A table slide on a wet filling machine needs a roof over its rails and screw. Heights are from the deck, widths from the slide's middle.

The slide's end plates stand 500 apart and are 120 wide and 64 high. Each has 3.4 holes at (±56, 60.5). The front one also has a ledge 100 wide and 10 deep, its top at 61.5, with M4 threads at ±43, 5 from the plate. There is no support in between: a carriage 8 thick runs the length of the slide and reaches out through both sides, its top at 56. The moving table passes overhead at 79.

The roof carries itself and sheds spills. Nothing is to be set down on it. It is wiped daily with water and detergent. Yearly need: 200.

One section runs unchanged over 499.6 mm, and 200 a year make 100 m of it, so this is a 6063-T6 extrusion, sawn, drilled and anodised.

The top is 2.5 thick. Along each edge a bead 8 wide and 7 deep stiffens it and gives the M3 end threads at least 2 mm of metal all round. The beads end at 57, 1 mm above the carriage. Between them are 104 mm, so the 100 mm ledge fits. The outer edges are bevelled by 1.5.

With I ≈ 990 mm⁴ the cover sags by 5 × 5 N × 500³ / (384 × 69,000 × 990) = 0.12 mm under its own weight. That keeps it off the carriage. A push of about 23 N in the middle would use up the remaining 0.88 mm, so it isn't a shelf.

Two 4.5 holes at the front take screws into the ledge.

The cover is 499.6 ± 0.2 long. At 500, exactly the space between the end plates, one sawn slightly long wouldn't drop in. It is pushed back against the rear plate and screwed tight there first, then to the ledge. The front plate's two end screws come last, only lightly and with thread lock, since they pull the cover forward. So the gap of 0.2 to 0.6 opens at the front, where the ledge lies under all but the outer 10 mm on each side.

The model, in build123d:

```python
"""Y cover. x runs across from the slide's middle, y up from the deck, z back from the front end plate."""

import math
from functools import cache
from build123d import *

Y_W = 120
Y_H = 64
Y_FRONT = 22
Y_REAR = 522
Y_COVER_T = 2.5
Y_COVER_PLAY = 0.4  # at the front end, over the ledge; the cover is sawn to ± 0.2
Y_BEAD = (8, 7)
Y_COVER_SCREW = (56, 60.5)
Y_TOP_SCREW = (43, 5)
PITCH = {3: 0.5, 4: 0.7, 5: 0.8, 6: 1, 8: 1.25}
CLEAR = {3: 3.4, 4: 4.5, 5: 5.5, 6: 6.6, 8: 9}
PY = (0, 1, 0)
PZ = (0, 0, 1)
NZ = (0, 0, -1)
SIDES = (-1, 1)


def on(way, points):
    """Places at the points, their z toward way."""
    return [Plane(origin=point, z_dir=way).location for point in points]


def both_halves(half):
    """A section from its half on +x."""
    return [*half, *((-x, y) for x, y in half[::-1] if x)]


def outline(points, radius=0):
    """A sketch through the points, its corners rounded."""
    turn = sum(a[0] * b[1] - a[1] * b[0] for a, b in zip(points, [*points[1:], points[0]]))
    with BuildSketch() as sketch:
        Polygon(*(points if turn > 0 else points[::-1]), align=None)
        if radius:
            fillet(sketch.vertices(), radius)
    return sketch.sketch


@cache
def turned(*profile):
    """A body about z from its (radius, z) outline."""
    with BuildPart() as body:
        revolve(Plane.XZ * outline(profile), Axis.Z)
    return body.part


def hole(way, points, *steps):
    """Holes whose mouths look toward way; steps: (diameter, depth) from the mouth inward."""
    profile = [(0, 0), *((d / 2, -depth) for d, depth in steps)]
    with Locations(*on(way, points)):
        add(turned(*profile, *([(0, profile[-1][1])] if profile[-1][0] else [])), mode=Mode.SUBTRACT)


def drill(way, points, d, depth):
    hole(way, points, (d, 0), (d, depth))


def drill_point(d):
    return d / 2 / math.tan(math.radians(59))


def tap(way, points, m, depth):
    """A blind thread, with the core drilled two pitches further."""
    core, end = m - PITCH[m], depth + 2 * PITCH[m]
    hole(way, points, (m, 0), (m, depth), (core, depth), (core, end), (0, end + drill_point(core)))


def extrusion(section, length, start=0):
    outer, voids = section
    extrude(Plane.XY.offset(start) * outline(outer), length)
    for void in voids:
        extrude(Plane.XY.offset(start) * outline(void), length, mode=Mode.SUBTRACT)


def y_cover_section():
    side, (wide, high) = Y_W / 2, Y_BEAD
    return both_halves([(side - wide, Y_H - Y_COVER_T), (side - wide, Y_H - high), (side, Y_H - high), (side, Y_H - 1.5), (side - 1.5, Y_H)]), []


end = Y_REAR - Y_FRONT
with BuildPart() as cover:
    extrusion(y_cover_section(), end - Y_COVER_PLAY, Y_COVER_PLAY)
    drill(PY, [(s * Y_TOP_SCREW[0], Y_H, Y_TOP_SCREW[1]) for s in SIDES], CLEAR[4], Y_COVER_T)
    for way, z in ((NZ, Y_COVER_PLAY), (PZ, end)):
        tap(way, [(s * Y_COVER_SCREW[0], Y_COVER_SCREW[1], z) for s in SIDES], 3, 8)

result = cover.part
```
